- Back half of a clamp that holds a folding antenna mast on a drone's arm.
- Arm tube: 40 mm outside; its axis is the datum.
- Front half: 14 mm wide along the arm, with M3 threaded inserts 27.5 mm above and below the axis. Its joint face stops 0.5 mm short of the axis.
- M3 x 10 screws come from this side.
- The clamp must not turn on the tube when a hand pushes the antenna with 20 N, 118 mm from the axis: 2.4 N m.
- Sun, rain and vibration.
- 1,000 a year.

Grip is the whole job. With friction of 0.15 on a 20 mm radius, 2.4 N m needs about 200 N from each screw, which an M3 gives easily. The halves must therefore close on the tube and not on each other: this one also stops 0.5 mm short of the axis, so a 1 mm gap stays open. Its bore is 39.95 mm, a shade under the tube.

I mould it in black, UV-stabilised PA6-GF30, which stands the weather. It draws along the arm; a slide forms the seat so that the bore has no taper, and the 3.4 mm screw holes are drilled in a jig.

The half ring is 14 mm wide, like its partner, with a 3.5 mm wall. The ears are 4 mm thick, which leaves the M3 x 10 screws about 6 mm for the gap and the inserts.

The part in CadQuery (millimetres):

```python
"""Mast strap. The tube's axis is z, along the arm; the brief's above and below lie along y, and x points away from the front half."""

import math
import cadquery as cq

CORE_DRAFT = 0.6
M3_CLEAR = 3.4
INNER_D = 40
MAST_CLAMP_W = 14
MAST_CLAMP_D = 47
MAST_EAR_Z = 27.5
SIDES = (-1, 1)


def tan(degrees):
    return math.tan(math.radians(degrees))


MAST_BOLTS = [(side * MAST_EAR_Z, MAST_CLAMP_W / 2) for side in SIDES]
MAST_EAR_T, MAST_GRIP = 4.5, 0.05


def half_ring():
    ring = cq.Workplane("XY").circle(MAST_CLAMP_D / 2).extrude(MAST_CLAMP_W, taper=CORE_DRAFT)
    ear_profile = (
        cq.Sketch()
        .polygon([
            (-5, -MAST_EAR_Z - 4),
            (MAST_EAR_T, -MAST_EAR_Z - 4),
            (MAST_EAR_T, MAST_EAR_Z + 4),
            (-5, MAST_EAR_Z + 4),
            (-5, -MAST_EAR_Z - 4),
        ])
        .vertices()
        .fillet(1.5)
    )
    ears = cq.Workplane("XY").placeSketch(ear_profile).extrude(MAST_CLAMP_W, taper=CORE_DRAFT)
    # The parting face leans with the draft.
    front = (
        cq.Workplane("XZ")
        .polyline([
            (0.5, 0),
            (MAST_CLAMP_D, 0),
            (MAST_CLAMP_D, MAST_CLAMP_W),
            (0.5 + MAST_CLAMP_W * tan(CORE_DRAFT), MAST_CLAMP_W),
        ])
        .close()
        .extrude(MAST_CLAMP_D, both=True)
    )
    bore = cq.Workplane("XY").circle((INNER_D - MAST_GRIP) / 2).extrude(MAST_CLAMP_W)
    return ring.union(ears).intersect(front).cut(bore)


d = M3_CLEAR

bolt_holes = (
    cq.Workplane("YZ")
    .pushPoints(MAST_BOLTS)
    .circle(d / 2)
    .extrude(2 * MAST_EAR_T)
)

result = half_ring().cut(bolt_holes)
```
